- Closes the top of a small quadcopter and carries its video transmitter.
- Datum: centre of the transmitter's top face, x forward, z up, mm.
- Transmitter: 29.2 square, 20 g, M1.4 threads 2.4 deep on a 20 × 20 pattern. Each corner is cut away to 3 below the top face, outside a line from (13.4, 8.4) to (8.4, 13.4) and its mirror images. It gives off about 4 W, mostly through this face.
- Another unit needs 1.8 holes on 25.5 × 25.5, with hexagons 3.6 across flats on top.
- Chassis: two walls, y 10 to 12 on each side, interrupted between x −16.4 and 16.4. The rear walls end at z 1.1; the front ones rise higher. Each has 1.6 holes at x ±19.3, z −0.5, reached from the side.
- Load: 25 N downward, 10 ahead of the centre, when the craft lands upside down.
- It comes off for service. 20,000 a year, used dry.

Heat and a hard landing pull against each other: the first wants an opening, the second a plate. I take a 2.3 mm plate with a 15.6 × 25 window over the transmitter. The bar ahead of the window is 11.6 wide in the middle and 1.6 thick at its recess. Over 22 mm between the walls it sees about 25 × 22 / 4 / 4.9 = 28 MPa, which glass-filled nylon bears.

The side screws must not bend the walls. So each wall end is clamped between a 1 mm ear outside and a lug inside, and an M1.4 × 6 screw cuts about 3 mm of thread in the lug.

The transmitter's screw heads lie flush in a panel sunk by 0.4, with 1.4 mm of plastic under them. Bosses back the hexagon pockets at the corners.

The moulding parts just under the top chamfer. Two slides form the holes through ears and lugs.

The part in CadQuery (millimetres):

```python
"""Lid. x forward, z up; the brief's datum, the centre of the transmitter's top face, lies at (0, 0, 49.8) here."""

from math import cos, radians, sin, tan
import cadquery as cq

DRAFT = 0.7
SLOPE = tan(radians(DRAFT))
SIDES = (1, -1)
M14 = 1.4
M14_CLEAR = 1.6
SMALL_PAN = (2, 0.5)
HEAD_PLAY = 0.1
NUT_AF = 4
FRAME_PARTING = 32
WALL_IN, WALL_OUT = 10, 12  # at z = PIVOT_Z
PIVOT_Z = 47.6
WALL_TOP = 50.9
LID_X, LID_Y, LID_R, LID_TOP, LID_UNDER, LID_EDGE = 16.2, 16, 2.8, 52.1, 49.8, 0.5
SKIRT_T, SKIRT_Z, CORNER_Z, CORNER_FROM, CORNER_BOSS = 1.2, 48.6, 46.9, 8.6, 4.6
PANEL, PANEL_DEEP = [(11.4, 10), (12.8, 14.2), (-12.8, 14.2), (-12.8, 9)], 0.4
WINDOW, WINDOW_CORNER, WINDOW_EDGE, SKIRT_FACET = (15.6, 25), 1.8, 0.4, 0.35
TAIL_WINDOW = [(-12.2, 9.6), (-17, 9.6), (-17.2, 6.8), (-21, 3.4)]
LID_NOSE = [(LID_X - 1, WALL_IN - 0.1), (21.2, WALL_IN - 0.1), (21.2, 6.6), (19.4, 5.2)]
LID_TAIL = [(-LID_X + 1, 13.2), (-21.4, 13.2), (-21.4, 6.2), (-23.2, 4.4)]
BADGE_X, BADGE, BADGE_DEEP = 14.8, (5.6, 16.6), 0.7
EAR_X, EAR_Z, EAR_T, EAR_LOW, EAR_END, EAR_GAP = 19.3, 49.3, 1, 47.3, 21.4, 0.1
GRIP_L, GRIP_T = 3.6, 3.2  # lugs inside the walls that take the lid's screws
POCKET_DEEP, CASE_PITCH, VTX_PITCH = 1.5, 25.5, 20  # standard 25.5 x 25.5 and 20 x 20 patterns


def both_sides(half):
    """A closed outline from its half at positive y."""
    return [*half, *((x, -y) for x, y in reversed(half) if y)]


def wall_y(y, z, way):
    """A face of the side wall at height z; way is 1 outside and -1 inside."""
    return y + way * SLOPE * (PIVOT_Z - FRAME_PARTING - abs(z - FRAME_PARTING))


EAR_OUT = wall_y(WALL_OUT, LID_TOP - LID_EDGE, 1) + EAR_GAP + EAR_T


def rounded(length, width, radius):
    """A rectangle with rounded corners."""
    return cq.Sketch().rect(length, width).vertices().fillet(radius)


def level(z, x=0):
    """A horizontal workplane at height z."""
    return cq.Workplane("XY", origin=(x, 0, z))


def lid_blank():
    """The lid without the holes that side cores form."""
    lid = (
        level(LID_TOP)
        .placeSketch(rounded(2 * LID_X, 2 * LID_Y, LID_R))
        .extrude(CORNER_Z - LID_TOP, taper=DRAFT)
        .faces(">Z")
        .edges()
        .chamfer(LID_EDGE)
    )
    # hollow inside the skirt, which stays deep only round the corners
    lid = lid.cut(
        level(LID_UNDER)
        .placeSketch(rounded(2 * (LID_X - SKIRT_T), 2 * (LID_Y - SKIRT_T), LID_R - SKIRT_T))
        .extrude(CORNER_Z - LID_UNDER)
    )
    lid = lid.cut(
        cq.Workplane("XZ")
        .polyline([(s * x, z) for s in SIDES for x, z in ((CORNER_FROM, SKIRT_Z), (CORNER_FROM + 2, CORNER_Z))[::s]])
        .close()
        .extrude(LID_Y, both=True)
    )
    lid = lid.cut(
        cq.Workplane("YZ")
        .polyline([(s * y, z) for s in SIDES for y, z in ((WALL_IN - 0.3, LID_UNDER), (WALL_IN, CORNER_Z))[::s]])
        .close()
        .extrude(LID_X, both=True)
    )
    facet = [(LID_Y + SKIRT_FACET / 6, LID_TOP - 0.1), (LID_Y - SKIRT_FACET, SKIRT_Z - 0.1), (LID_Y + 1, SKIRT_Z - 0.1)]
    for s in SIDES:
        lid = lid.cut(
            cq.Workplane("YZ").polyline([(s * y, z) for y, z in facet]).close().extrude(CORNER_FROM - 0.2, both=True)
        )
    lid = lid.union(
        level(LID_UNDER).rarray(CASE_PITCH, CASE_PITCH, 2, 2).circle(CORNER_BOSS / 2).extrude(CORNER_Z - LID_UNDER)
    )
    # nose between the front walls, tail bar over the rear walls
    for outline, under in ((LID_NOSE, LID_UNDER), (LID_TAIL, WALL_TOP)):
        lid = lid.union(level(LID_TOP).polyline(both_sides(outline)).close().extrude(under - LID_TOP))
    # each wall is clamped between an ear outside and a lug inside
    lid = lid.union(
        level(LID_TOP - LID_EDGE)
        .rarray(EAR_END + LID_X - 0.6, 2 * EAR_OUT - EAR_T, 2, 2)
        .rect(EAR_END - LID_X + 0.6, EAR_T)
        .extrude(EAR_LOW - LID_TOP + LID_EDGE, taper=DRAFT)
    )
    lid = lid.union(
        level(LID_TOP - LID_EDGE)
        .rarray(2 * EAR_X, 2 * wall_y(WALL_IN, LID_TOP - LID_EDGE, -1) - GRIP_T, 2, 2)
        .rect(GRIP_L, GRIP_T)
        .extrude(EAR_LOW - LID_TOP + LID_EDGE, taper=DRAFT)
    )
    # windows, sunk panel, badge recess and nut pockets
    lid = lid.cut(
        level(LID_TOP)
        .placeSketch(cq.Sketch().rect(*WINDOW).vertices().chamfer(WINDOW_CORNER))
        .extrude(LID_UNDER - LID_TOP)
    )
    lid = lid.cut(level(LID_TOP).polyline(both_sides(TAIL_WINDOW)).close().extrude(LID_UNDER - LID_TOP))
    lid = lid.cut(level(LID_TOP).polyline(both_sides(PANEL)).close().extrude(-PANEL_DEEP))
    x, y, z = WINDOW[0] / 2 + 0.1, WINDOW[1] / 2 + 0.1, LID_TOP - PANEL_DEEP
    lid = lid.edges(cq.selectors.BoxSelector((-x, -y, z - 0.05), (x, y, z + 0.05))).chamfer(WINDOW_EDGE)
    lid = lid.cut(level(LID_TOP, BADGE_X).placeSketch(rounded(*BADGE, 1)).extrude(-BADGE_DEEP, taper=30))
    nut_r = (NUT_AF / 2 - 0.2) / cos(radians(30))
    nut = [(nut_r * cos(radians(a)), nut_r * sin(radians(a))) for a in range(30, 390, 60)]
    pocket = level(LID_TOP).polyline(nut).close().extrude(-POCKET_DEEP)
    for sx in SIDES:
        for sy in SIDES:
            lid = lid.cut(pocket.translate((sx * CASE_PITCH / 2, sy * CASE_PITCH / 2, 0)))
    return (
        lid.copyWorkplane(level(LID_TOP))
        .rarray(CASE_PITCH, CASE_PITCH, 2, 2)
        .hole(1.8)
        .copyWorkplane(level(LID_TOP))
        .rarray(VTX_PITCH, VTX_PITCH, 2, 2)
        .cboreHole(M14_CLEAR, SMALL_PAN[0] + 2 * HEAD_PLAY, PANEL_DEEP + SMALL_PAN[1])
    )


def lid_pins(length):
    """The two stepped holes through the left ears and lugs."""
    thread, clear = (
        cq.Workplane("XZ", origin=(0, start, 0))
        .pushPoints([(EAR_X, EAR_Z), (-EAR_X, EAR_Z)])
        .circle(d / 2)
        .extrude(start - length)
        for d, start in ((0.8 * M14, WALL_IN - GRIP_T - 0.1), (M14_CLEAR, WALL_IN + 1))
    )
    return thread.union(clear)


def make_lid():
    pins = lid_pins(LID_Y)
    return lid_blank().cut(pins).cut(pins.mirror("XZ"))


result = make_lid()
```
